Four fingers lift axles of up to 300 kg. Each hangs from a sliding jaw and carries a hardened V-shaped tip. Design the finger; 80 a year.

Measure across from the axle's centre line with the jaws open, and down from the jaw's underside. The jaw holds the finger with two M12 screws from above, at 214 mm, 28 mm apart along the axle; they reach 22.5 mm in. The jaw's underside spans 196 to 238 mm. The tip's back lies at 202 mm, its middle 271 mm down, with two M10 screws 26 mm apart along the axle. The tip is 55 mm wide.

Air closes each finger with 1.36 kN. The axle adds 736 N downward, about 100 mm inboard of the finger. A light sensor may go on either side face: two M5 screws, 130 mm apart, centred 220 mm down. Outward you have room to 260 mm.

The finger is a bar bent outward by its own grip. At the jaw that is 1.36 kN x 271 mm plus 75 N m from the axle's weight, 444 N m in all. I make the shank 36 x 55 mm: as wide as the tip, and flush with the jaw's outer edge at 238 mm. At its upper end the stress is about 30 MPa and the tip gives 0.16 mm, so the axle stays centred.

The head steps 30 mm inboard, and a 28 mm radius leads from it into the shank, where bending is highest. The two M12 threads are blind, 26 mm deep. The moment pulls about 9 kN on each, well within an M12.

The tip's M10 threads go right through the 36 mm. M5 threads on both sides let one finger serve every corner. It is S355, flame cut and milled round from both sides, since the tip's seat must be square to the top face.

The part in CadQuery (millimetres):

```python
"""Finger, drawn lying on its side: x runs outward from the axle's centre line, y up from the jaw's underside, z along the axle from one side face."""

import cadquery as cq

JAW_OUT = 238
JAW_SCREW_OUT = 214
FINGER_SCREWS = 28
FINGER_L, FINGER_W, FINGER_T, FINGER_HEAD, FINGER_HEAD_IN, FINGER_BLEND = 308, 55, 36, 24, 172, 28
TIP_AT = 271
TIP_SCREWS = 26
FEELER_AT = 220
FEELER_SCREWS = 130
PITCH = {5: 0.8, 12: 1.75}


def tapped(m, depth):
    """A blind tapped hole with its drilled core, going down from the origin."""
    core = round(m - PITCH[m], 1)
    drilled = depth + 3 * PITCH[m]
    return (
        cq.Workplane("XZ")
        .polyline([
            (0, 0), (m / 2, 0), (m / 2, -depth), (core / 2, -depth),
            (core / 2, -drilled), (0, -drilled - 0.3 * core),
        ])
        .close()
        .revolve(360, (0, 0), (0, 1))
        .val()
    )


FINGER_IN = JAW_OUT - FINGER_T
FEELER_OUT = JAW_OUT - FINGER_T / 2

finger = (
    cq.Workplane("XY")
    .polyline([
        (FINGER_HEAD_IN, 0), (FINGER_HEAD_IN, -FINGER_HEAD - 8), (FINGER_IN, -FINGER_HEAD - 8),
        (FINGER_IN, -FINGER_L), (JAW_OUT, -FINGER_L), (JAW_OUT, 0),
    ])
    .close()
    .extrude(FINGER_W)
    .edges(cq.selectors.NearestToPointSelector((FINGER_IN, -FINGER_HEAD - 8, FINGER_W / 2)))
    .fillet(FINGER_BLEND)
)

jaw_holes = (
    cq.Workplane("ZX", origin=(JAW_SCREW_OUT, 0, FINGER_W / 2))
    .rarray(FINGER_SCREWS, 1, 2, 1)
    .eachpoint(tapped(12, 26), useLocalCoordinates=True)
)
tip_holes = (
    cq.Workplane("YZ", origin=(FINGER_IN, -TIP_AT, FINGER_W / 2))
    .rarray(1, TIP_SCREWS, 1, 2)
    .circle(10 / 2)
    .extrude(FINGER_T)
)
finger = finger.cut(jaw_holes).cut(tip_holes)

for plane, z in (("XY", FINGER_W), ("YX", 0)):
    along = (1, FEELER_SCREWS, 1, 2) if plane == "XY" else (FEELER_SCREWS, 1, 2, 1)
    feeler_holes = (
        cq.Workplane(plane, origin=(FEELER_OUT, -FEELER_AT, z))
        .rarray(*along)
        .eachpoint(tapped(5, 10), useLocalCoordinates=True)
    )
    finger = finger.cut(feeler_holes)

result = finger
```
